Please design the front half of a duct fan's casing. Measure z rearward from its front edge, on the fan's axis.

- Duct: a male spigot, 159 mm outside, straight for at least 25 mm. A separate cone is welded inside it, at z 19 to 30.
- Rear half: a round rim, 309.9 mm outside, starts at z 107.5. Your piece goes over it by at least 12 mm and holds a 6 × 4 mm foam strip against its edge.
- Four radial M5 screws at z 116.5, 19.5° either side of top and bottom, go into threads under the rim.
- At the same z, 9° either side of top and bottom, pads and screw heads up to 11.4 mm across stay in place when your piece slides off forwards.
- Impeller: 222 mm across, from z 75 back; its eye is 178 mm outside, from z 48.5.
- A wiring box has its flat floor 157 mm above the axis, with a foot 2.5 mm lower at z 70 and two 4 mm lower at z 61, 42 mm either side of the middle. Your piece may dip 4 mm once it is off the rim.

Each screw may carry 31 N in transport. Air reaches 60 °C. There is no paint line. We need 30,000 a year.

The piece is a round cup with a hole in its face, so it is deep drawn from 0.76 mm galvanised steel of a drawing grade. The zinc is its finish.

The spigot is straight for 30 mm, then flares through a 14 mm radius into the face. A 28 mm radius turns the face into the side wall. Both are many times the sheet's thickness, which suits drawing, and nothing is undercut.

At the back the wall steps out to a band 312 mm across. It laps the rim by 16.5 mm with 0.3 mm of play a side, and the step gives the foam strip its seat. The last 2 mm open by 0.7 mm to lead the rim in. That edge, at a radius of 156.7 mm, passes under the box's floor, and with the 4 mm dip under its feet.

The screw holes are 6 mm for M5. Four slots, 13 mm wide and open to the rear, let the band slide past the pads and heads that stay.

CAD program (CadQuery, mm):

```python
"""Inlet shell."""

import math

import cadquery as cq

SHEET = 0.76
SPIGOT_R = 159 / 2  # male end for 160 round duct, EN 1506: 30 straight at the inlet, 32 at the outlet
THROAT_R, BAND_R, BAND_FROM, BAND_TO = 14, 156, 105, 124
FLARE_R = BAND_R + 0.7  # the band's edge opens, to lead the outlet shell's rim in
RIM_R = BAND_R - SHEET - 0.3
INLET = [(SPIGOT_R, 0), (SPIGOT_R, 42, THROAT_R), (152, 54, 28), (153.5, BAND_FROM - 2.5, 2), (BAND_R, BAND_FROM, 2.5),
         (BAND_R, BAND_TO - 2, 4), (FLARE_R, BAND_TO)]
SCREW_Z, RIM_ANGLE, RIM_SCREW = 116.5, 19.5, 5  # through both shells, left and right of top and bottom
FOOT_ANGLE = 9
SLOT_W = 13
SLEEVE_L = 9
RUBBER_T = 2
SEAT_H = SLEEVE_L - 0.8 * RUBBER_T  # how far above the rim the wiring box's screws hold it: their spacer sleeve, less a rubber washer squeezed by a fifth
RIM_ANGLES = [90 - RIM_ANGLE, 90 + RIM_ANGLE, 270 - RIM_ANGLE, 270 + RIM_ANGLE]
BOX_SCREW_X = (RIM_R + SEAT_H / 2) * math.sin(math.radians(FOOT_ANGLE))


def section(rows, wall):
    """A half section through rows: a skin of thickness wall to the left of the open line."""
    corners = [cq.Vector(*row[:2]) for row in rows]
    directions = [(b - a).normalized() for a, b in zip(corners, corners[1:])]

    # the ends of each straight piece, between the corner arcs
    line = [corners[0]]
    for corner, row, before, after in zip(corners[1:-1], rows[1:-1], directions, directions[1:]):
        trim = row[2] * math.tan(before.getAngle(after) / 2)
        line += [corner - before * trim, corner + after * trim]
    line.append(corners[-1])
    inner = [p + cq.Vector(-directions[i // 2].y, directions[i // 2].x) * wall for i, p in enumerate(line)]

    points = line + inner[::-1]
    sketch = cq.Workplane("XZ").moveTo(points[0].x, points[0].y)
    for i, p in enumerate(points[1:], 1):
        if i % 2 == 0 and i != len(line):
            sketch = sketch.tangentArcPoint((p.x, p.y), relative=False)
        else:
            sketch = sketch.lineTo(p.x, p.y)
    return sketch.close()


shell = section(INLET, SHEET).revolve(360, (0, 0, 0), (0, 1, 0))
shell = shell.cut(cq.Workplane("XY", origin=(0, 0, BAND_TO)).circle(2 * BAND_R).extrude(10))

rim_hole = cq.Workplane("YZ", origin=(BAND_R, 0, SCREW_Z)).circle((RIM_SCREW + 1) / 2).extrude(5, both=True)
for angle in RIM_ANGLES:
    shell = shell.cut(rim_hole.rotate((0, 0, 0), (0, 0, 1), angle))

# open slots pass the wiring box's pads at the top and the screw heads at the bottom; the pads bring the shell roughly in line with the rim screws' threads
slots = (
    cq.Workplane("XZ")
    .pushPoints([(-BOX_SCREW_X, BAND_TO), (BOX_SCREW_X, BAND_TO)])
    .slot2D(2 * (BAND_TO - SCREW_Z) + SLOT_W, SLOT_W, 90)
    .extrude(FLARE_R, both=True)
)
shell = shell.cut(slots)

result = shell
```
